This is the body of a locking twin-ram air cylinder for welding fixtures, 600 a year. Measure x from the rear face, y from the middle, z from the underside; the top is at z 50. A 32 mm piston strokes 30 mm along y 0, z 25, at up to 8 bar, with its rod rearward. Two 16 mm rams leave the front, x 139, at y ±31, z 25, in 18 mm bushes. Behind the piston, two levers turn in 10 mm bushes at x 41.5, y ±15.5, each pivot taking 1,300 N. An 8 mm cover closes x 7.5 to 80.5, and plates close both sides. A slotted guide plate lies on the floor. In its slots run the rams' pins and a roller on the cross pin of the rod's fork, which is 16 wide; that pin's head reaches 0.9 mm below the plate. An 18 mm rod bush closes the rear of the piston's bore, and a 33 mm end cap, held by a circlip, the front. Scrapers, 25 mm across, sit before the ram bushes, and plugs close the air drillings at the top and front.

Fixtures bolt to the top (M8 and 8 H7 on a 35 mm square, front row at x 124), to side seats 40 wide at x 109, and to a rear seat 55 wide. Seats are 4 deep, with M6 and 6 H7 on 25 x 35 mm. Two G1/8 ports enter one side at x 81.5.

Six faces carry accurate holes, so I mill the body from a sawn 6061-T6 block and anodise it, with threads and press seats masked. At 600 a year a casting would need nearly all the same cuts.

The piston lies between the rams, with 6 mm of wall between its bore and the 18 mm bush seats. The lever chamber behind is open at the top and both sides, so the linkage can be lowered in whole.

The guide plate gets a pocket 4 mm deep in the floor. The pivot seats below it hold a position of 0.02 mm, because their bushes also locate the plate. Ram bush seats hold 0.03 mm.

One port drills straight to the rod end. The other feeds a long way under the bore and a riser at x 124.5. The thinnest walls under pressure are about 1.4 mm, over one ram and beside the front M8 hole, so every body needs a leak test.

The part in build123d (millimetres):

```python
"""Housing."""

import math
from collections import namedtuple
from build123d import *

Bore = namedtuple("Bore", "d depth core core_depth mouth pitch", defaults=[0])
DRILL_POINT = 140
ON_BASE = (Align.CENTER, Align.CENTER, Align.MIN)
SIDES = (1, -1)  # far, near
LENGTH, WIDTH, HEIGHT = 139, 99, 50
MID = HEIGHT / 2
EDGE = 0.3  # broken edges
SEAT_DEPTH, SEAT_R = 4, 0.5
SIDE_SEAT_X, SIDE_SEAT_W, REAR_SEAT_W = 109, 40, 55
MOUNT_ALONG, MOUNT_ACROSS = 25, 35  # fixture pattern on each seat: four M6, two 6 H7 between them
MOUNT_THREAD = Bore(6, 12, 5, 14, 6.6, 1)
MOUNT_DOWEL = Bore(6, 7.5, 5.8, 8.2, 6.4)
TOP_SQUARE, TOP_FROM_FRONT = 35, 15  # fixture pattern on the top: two M8, two 8 H7
TOP_X = LENGTH - TOP_FROM_FRONT
TOP_THREADS = [(TOP_X, -TOP_SQUARE / 2), (TOP_X - TOP_SQUARE, TOP_SQUARE / 2)]
TOP_DOWELS = [(x, -y) for x, y in TOP_THREADS]
TOP_THREAD = Bore(8, 12, 6.8, 14, 8.6, 1.25)
TOP_DOWEL = Bore(8, 11, 7.8, 11.7, 8.6)
BED_REAR = 7.5
BED_FRONT = 80.5
COVER_T = 8
BED_Z = HEIGHT - COVER_T
BED_R = 0.5
LAND_W, LAND_Z, LAND_R = 37, 46.5, 3.5  # land round the upper rear threads
REAR_ROW = 13.5
INNER_Y = 15
OUTER_SCREWS, INNER_SCREWS = [(REAR_ROW, 25), (72, 43.5)], [(63.5, INNER_Y), (58.5, -INNER_Y)]
COVER_SCREWS = [(x, s * y) for x, y in OUTER_SCREWS for s in SIDES] + INNER_SCREWS
COVER_THREAD = Bore(5, 14.5, 4.2, 16.5, 5.6, 0.8)
DOWEL_D = 5
DOWEL_MOUTH = 5.4
DOWEL_TIGHT = 0.02
REAR_DOWEL, FRONT_DOWEL = (REAR_ROW, 6), (70.5, -INNER_Y)
REAR_DOWEL_HOLE = Bore(DOWEL_D - DOWEL_TIGHT, 12.6, 4.8, 13.3, DOWEL_MOUTH)
FRONT_DOWEL_HOLE = Bore(DOWEL_D - DOWEL_TIGHT, 8.1, 4.8, 8.8, DOWEL_MOUTH)
FLOOR_Z = 8
CHAMBER_REAR, CHAMBER_FRONT, CHAMBER_R, CHAMBER_CORNER_R = 20, 64, 5.5, 2
RIB_TIP, RIB_R = 53.5, 6.5  # ribs for the inner cover screws
CHANNEL_W, CHANNEL_FRONT = 19, 74.5  # the fork's way between them
RAM_WAY_INNER, RAM_WAY_OUTER, RAM_WAY_FRONT = 23.2, 37.3, 77.5  # the ram pins' ways outside them
PIVOT_X, PIVOT_Y = 41.5, 15.5
PIVOTS = [(PIVOT_X, s * PIVOT_Y) for s in SIDES]
PIVOT_BUSH_D = 10
PIVOT_MOUTH = 10.5
BUSH_WALL = 1  # also the thickness of the front ram bushes' flanges; their seats are chamfered by as much
POCKET_DEPTH, POCKET_REAR_W, POCKET_SHOULDER_X, NOTCH_X, NOTCH_R, TONGUE_W, TONGUE_FRONT = 4, 26, 38, 52, 6, 17.6, 68.5
POCKET_FLOOR = MID - FLOOR_Z + POCKET_DEPTH  # from the middle
TRACK_W, TRACK_DEPTH = 10, 1.4  # in the pockets' floors, for the cross pin's head and clip
OVERRUN = 0.6  # the slots run on so far where they are no stop
RAM_Y = 31
RAM_CLEAR_D, RAM_BUSH_D = 16.5, 18
REAR_BUSH_X = 85
SCRAPER_D = 25
SCRAPER_L = 5
FLANGE_X = LENGTH - SCRAPER_L - BUSH_WALL
LEAD_IN = 0.5
SHORT_ARM = 13
REST_ANGLE = 268.5
TOGGLE_PITCH = 17
PISTON_STROKE = 30  # to the hard stop, 0.6 or 2 degrees past dead centre


def polar(radius, angle, about=(0, 0)):
    return about[0] + radius * math.cos(math.radians(angle)), about[1] + radius * math.sin(math.radians(angle))


KNEE = polar(SHORT_ARM, REST_ANGLE, PIVOTS[0])
CROSS = (KNEE[0] + math.sqrt(TOGGLE_PITCH**2 - KNEE[1] ** 2), 0)
TRACK_ENDS = (CROSS[0] - PISTON_STROKE, CROSS[0] + OVERRUN)  # the rear end of the rollers' slots is the toggle's hard stop
BORE_D, BORE_FLOOR = 32, 82
BORE_RELIEF_D, BORE_RELIEF, BORE_RAMPS = 33, (122.4, 126.6), (1.4, 0.9)  # the piston's seal passes the riser's holes untouched
CAP_SEAT_D, CAP_CONE_X, CAP_CONE_ANGLE = 33, 131, 30
CAP_CONE_L = (CAP_SEAT_D - BORE_D) / 2 / math.tan(math.radians(CAP_CONE_ANGLE))
CAP_CLIP_X = 134.7
CAP_GROOVE_W = 1.3
CAP_GROOVE_D = 34.7
GLAND_D = 18
PORT_X, UPPER_PORT_Z, LOWER_PORT_Z = 81.5, 34.5, 8
PORT = Bore(9.73, 7.5, 8.8, 9.2, 10.5, 0.907)  # G1/8, ISO 228
PORT_FACE_D, PORT_FACE_DEPTH = 15, 0.5
PORT_FLOOR_Y = -WIDTH / 2 + PORT_FACE_DEPTH + PORT.core_depth
WAY_D = 4
LONG_WAY_Z, LONG_WAY = 4, Bore(5, 12, 4.2, 50, 5.4, 0.8)  # under the bore
CROSS_WAYS = [((BORE_FLOOR, PORT_FLOOR_Y, 36.7), (BORE_FLOOR, -7, 36.7)), ((83.3, PORT_FLOOR_Y, 6.7), (89.6, 1, LONG_WAY_Z))]  # from, to
RISER_X, RISER_MOUTH = 124.5, 4.4
RISER_DEPTH = 45.5
PLATE_X = 36.5
PLATE_PITCH_X, PLATE_PITCH_Z = 50, 40
PLATE_THREAD = Bore(4, 10.5, 3.3, 13, 4.4, 0.7)
PLATE_SCREW_X = [PLATE_X + s * PLATE_PITCH_X / 2 for s in SIDES]


def housing_outline():
    """Plan of the body with its three seats, counterclockwise."""
    w, rear = WIDTH / 2, REAR_SEAT_W / 2
    a, b, floor = SIDE_SEAT_X - SIDE_SEAT_W / 2, SIDE_SEAT_X + SIDE_SEAT_W / 2, w - SEAT_DEPTH
    near = [(SEAT_DEPTH, -rear, SEAT_R), (EDGE, -rear, 0), (0, -rear - EDGE, 0), (0, EDGE - w, 0), (EDGE, -w, 0),
            (a - EDGE, -w, 0), (a, EDGE - w, 0), (a, -floor, SEAT_R), (b, -floor, SEAT_R), (b, EDGE - w, 0), (b + EDGE, -w, 0),
            (LENGTH - EDGE, -w, 0), (LENGTH, EDGE - w, 0)]
    return near + [(x, -y, r) for x, y, r in reversed(near)]


def land_outline(gap=0):
    """The land behind the chamber, from the near side to the far side; with a gap, the cover's pocket over it."""
    w, root = LAND_W / 2 + gap, BED_REAR + gap
    near = [(root, -w - 2 * LAND_R, 0), (root, -w, LAND_R - gap), (CHAMBER_REAR + gap, -w, LAND_R + gap)]
    return near + [(x, -y, r) for x, y, r in reversed(near)]


def chamber_front(past):
    """Front wall of the chamber, from the near side to the far side."""
    near = [(CHAMBER_FRONT, -WIDTH / 2 - past, 0), (CHAMBER_FRONT, -RAM_WAY_OUTER, CHAMBER_CORNER_R), (RAM_WAY_FRONT, -RAM_WAY_OUTER, CHAMBER_R), (RAM_WAY_FRONT, -RAM_WAY_INNER, CHAMBER_R),
            (RIB_TIP, -RAM_WAY_INNER, RIB_R), (RIB_TIP, -CHANNEL_W / 2, RIB_R), (CHANNEL_FRONT, -CHANNEL_W / 2, CHAMBER_R)]
    return near + [(x, -y, r) for x, y, r in reversed(near)]


def guide_pocket():
    """A guide plate's pocket, counterclockwise from its rear wall: a tongue under the fork and a prong under each ram."""
    near = [(CHAMBER_REAR, -POCKET_REAR_W / 2, CHAMBER_R), (POCKET_SHOULDER_X, -RAM_WAY_OUTER, CHAMBER_R), (RAM_WAY_FRONT, -RAM_WAY_OUTER, CHAMBER_R), (RAM_WAY_FRONT, -RAM_WAY_INNER, CHAMBER_R),
            (NOTCH_X, -RAM_WAY_INNER, NOTCH_R), (NOTCH_X, -TONGUE_W / 2, NOTCH_R), (TONGUE_FRONT, -TONGUE_W / 2, CHAMBER_R)]
    return near + [(x, -y, r) for x, y, r in reversed(near)]


def rounded(corners):
    """A closed outline with its corners rounded."""
    with BuildSketch() as outline:
        with BuildLine():
            Polyline([corner[:2] for corner in corners], close=True)
        make_face()
        for x, y, radius in corners:
            if radius:
                fillet(outline.vertices().sort_by_distance((x, y, 0))[0], radius)
    return outline.sketch


def turned(section):
    """A section turned about z."""
    with BuildPart() as part:
        with BuildSketch(Plane.XZ):
            with BuildLine():
                Polyline(section, close=True)
            make_face()
        revolve(axis=Axis.Z)
    return part.part


def point_length(d):
    return d / 2 / math.tan(math.radians(DRILL_POINT / 2))


def drilled(hole, flat=False):
    """What a Bore takes away, below z = 0."""
    r, core, lead = hole.d / 2, hole.core / 2, (hole.mouth - hole.d) / 2
    tip = hole.core_depth + (0 if flat else point_length(hole.core))
    return turned([(0, 0), (r + lead, 0), (r, -lead), (r, -hole.depth), (core, -hole.depth), (core, -hole.core_depth), (0, -tip)])


def facing(at, outward):
    """The place of a hole or screw on a face."""
    return Plane(at, z_dir=outward).location


def mount_holes(spacing):
    """(along the seat, z) of the holes of one fixture pattern: its threads for (-1, 1), its dowels for (0,)."""
    return [(k * MOUNT_ALONG / 2, MID + s * MOUNT_ACROSS / 2) for s in SIDES for k in spacing[::s]]


def seat_places(spacing):
    holes = mount_holes(spacing)
    return [facing((SEAT_DEPTH, u, z), (-1, 0, 0)) for u, z in holes] + [facing((SIDE_SEAT_X + u, s * (WIDTH / 2 - SEAT_DEPTH), z), (0, s, 0)) for s in SIDES for u, z in holes]


def plate_screw_places(z, proud=0):
    return [facing((x, s * (WIDTH / 2 + proud), z), (0, s, 0)) for s in SIDES for x in PLATE_SCREW_X]


def slot(ends, y, width):
    with BuildSketch() as outline:
        with Locations((sum(ends) / 2, y)):
            SlotCenterToCenter(ends[1] - ends[0], width)
    return outline.sketch


def pivot_seat(wall):
    """Seat of a pivot bush through a wall, from the pocket's floor at z = 0 downward."""
    r, lead = PIVOT_BUSH_D / 2, (PIVOT_MOUTH - PIVOT_BUSH_D) / 2
    return turned([(0, 0), (r + EDGE, 0), (r, -EDGE), (r, lead - wall), (r + lead, -wall), (0, -wall)])


def air_way(depth, mouth=0):
    """A plain drilling below z = 0; it starts clear of a face that it enters aslant."""
    r, lead = WAY_D / 2, (mouth - WAY_D) / 2
    start = [(0, 0), (r + lead, 0), (r, -lead)] if mouth else [(0, 1), (r, 1)]
    return turned(start + [(r, -depth), (0, -depth - point_length(WAY_D))])


def groove(r, root, at, width):
    """Section of a groove, in rising z."""
    return [(r, at), (root, at), (root, at + width), (r, at + width)]


def bore_relief():
    """Section of the groove at the riser, with a ramp at each end."""
    (rear, front), bore, relief = BORE_RELIEF, BORE_D / 2, BORE_RELIEF_D / 2
    return [(bore, rear - BORE_RAMPS[0]), (relief, rear), (relief, front), (bore, front + BORE_RAMPS[1])]


w = WIDTH / 2
with BuildPart() as housing:
    extrude(rounded(housing_outline()), HEIGHT, dir=(0, 0, 1))
    with Locations((BED_REAR, 0, LAND_Z)):
        Box(BED_FRONT - BED_REAR, WIDTH, COVER_T, align=(Align.MIN, Align.CENTER, Align.MIN), mode=Mode.SUBTRACT)
    levels = housing.edges().group_by(Axis.Z)
    chamfer(levels[0] + levels[-1], EDGE)
    # bed of the cover, round the land
    bed = [(BED_REAR, -w, 0), *land_outline(), (BED_REAR, w, 0), (BED_FRONT, w, 0), (BED_FRONT, -w, 0)]
    extrude(Pos(Z=BED_Z) * rounded(bed), LAND_Z - BED_Z, dir=(0, 0, 1), mode=Mode.SUBTRACT)
    fillet(housing.edges().filter_by(Axis.Y).sort_by_distance((BED_FRONT, 0, BED_Z))[0], BED_R)
    # chamber, the guide plate's pocket and the pivot seats
    chamber = [(CHAMBER_REAR, -w, 0), *chamber_front(0), (CHAMBER_REAR, w, 0)]
    extrude(Pos(Z=FLOOR_Z) * rounded(chamber), BED_Z - FLOOR_Z, dir=(0, 0, 1), mode=Mode.SUBTRACT)
    floor = MID - POCKET_FLOOR
    extrude(Pos(Z=floor) * rounded(guide_pocket()), POCKET_DEPTH, dir=(0, 0, 1), mode=Mode.SUBTRACT)
    extrude(Pos(Z=floor) * slot(TRACK_ENDS, 0, TRACK_W), -TRACK_DEPTH, mode=Mode.SUBTRACT)
    with Locations(*[(x, y, floor) for x, y in PIVOTS]):
        add(pivot_seat(floor), mode=Mode.SUBTRACT)
    # holes from above
    for hole, z, spots in ((REAR_DOWEL_HOLE, LAND_Z, [REAR_DOWEL]), (FRONT_DOWEL_HOLE, BED_Z, [FRONT_DOWEL]),
                           (COVER_THREAD, BED_Z, COVER_SCREWS), (TOP_THREAD, HEIGHT, TOP_THREADS), (TOP_DOWEL, HEIGHT, TOP_DOWELS)):
        with Locations(*[(x, y, z) for x, y in spots]):
            add(drilled(hole), mode=Mode.SUBTRACT)
    # fixture patterns and plate screws
    for hole, places in ((MOUNT_THREAD, seat_places((-1, 1))), (MOUNT_DOWEL, seat_places((0,))), (PLATE_THREAD, plate_screw_places(MID - PLATE_PITCH_Z / 2))):
        with Locations(*places):
            add(drilled(hole), mode=Mode.SUBTRACT)
    # cylinder bore with the seats of end cap and rod bush
    bore, seat, gland = BORE_D / 2, CAP_SEAT_D / 2, GLAND_D / 2
    with Locations(facing((0, 0, MID), (1, 0, 0))):
        add(turned([(0, CHANNEL_FRONT - CHAMBER_R), (gland, CHANNEL_FRONT - CHAMBER_R), (gland, BORE_FLOOR - LEAD_IN), (gland + LEAD_IN, BORE_FLOOR), (bore, BORE_FLOOR),
                    *bore_relief(), (bore, CAP_CONE_X), (seat, CAP_CONE_X + CAP_CONE_L), *groove(seat, CAP_GROOVE_D / 2, CAP_CLIP_X, CAP_GROOVE_W),
                    (seat, LENGTH - LEAD_IN), (seat + LEAD_IN, LENGTH), (0, LENGTH)]), mode=Mode.SUBTRACT)
    # ram guides
    clear, bush, scraper = RAM_CLEAR_D / 2, RAM_BUSH_D / 2, SCRAPER_D / 2
    with Locations(*[facing((0, s * RAM_Y, MID), (1, 0, 0)) for s in SIDES]):
        add(turned([(0, RIB_TIP), (clear, RIB_TIP), (clear, REAR_BUSH_X), (bush, REAR_BUSH_X), (bush, FLANGE_X - BUSH_WALL), (bush + BUSH_WALL, FLANGE_X),
                    (scraper, FLANGE_X), (scraper, LENGTH - EDGE), (scraper + EDGE, LENGTH), (0, LENGTH)]), mode=Mode.SUBTRACT)
    # ports and air ways
    with Locations(*[facing((PORT_X, PORT_FACE_DEPTH - w, z), (0, -1, 0)) for z in (UPPER_PORT_Z, LOWER_PORT_Z)]):
        Cylinder(PORT_FACE_D / 2, PORT_FACE_DEPTH, align=ON_BASE, mode=Mode.SUBTRACT)
        add(drilled(PORT, flat=True), mode=Mode.SUBTRACT)
    for start, end in CROSS_WAYS:
        with Locations(facing(start, Vector(start) - Vector(end))):
            add(air_way(math.dist(start, end)), mode=Mode.SUBTRACT)
    with Locations((RISER_X, 0, HEIGHT)):
        add(air_way(RISER_DEPTH, RISER_MOUTH), mode=Mode.SUBTRACT)
    with Locations(facing((LENGTH, 0, LONG_WAY_Z), (1, 0, 0))):
        add(drilled(LONG_WAY), mode=Mode.SUBTRACT)

result = housing.part
```
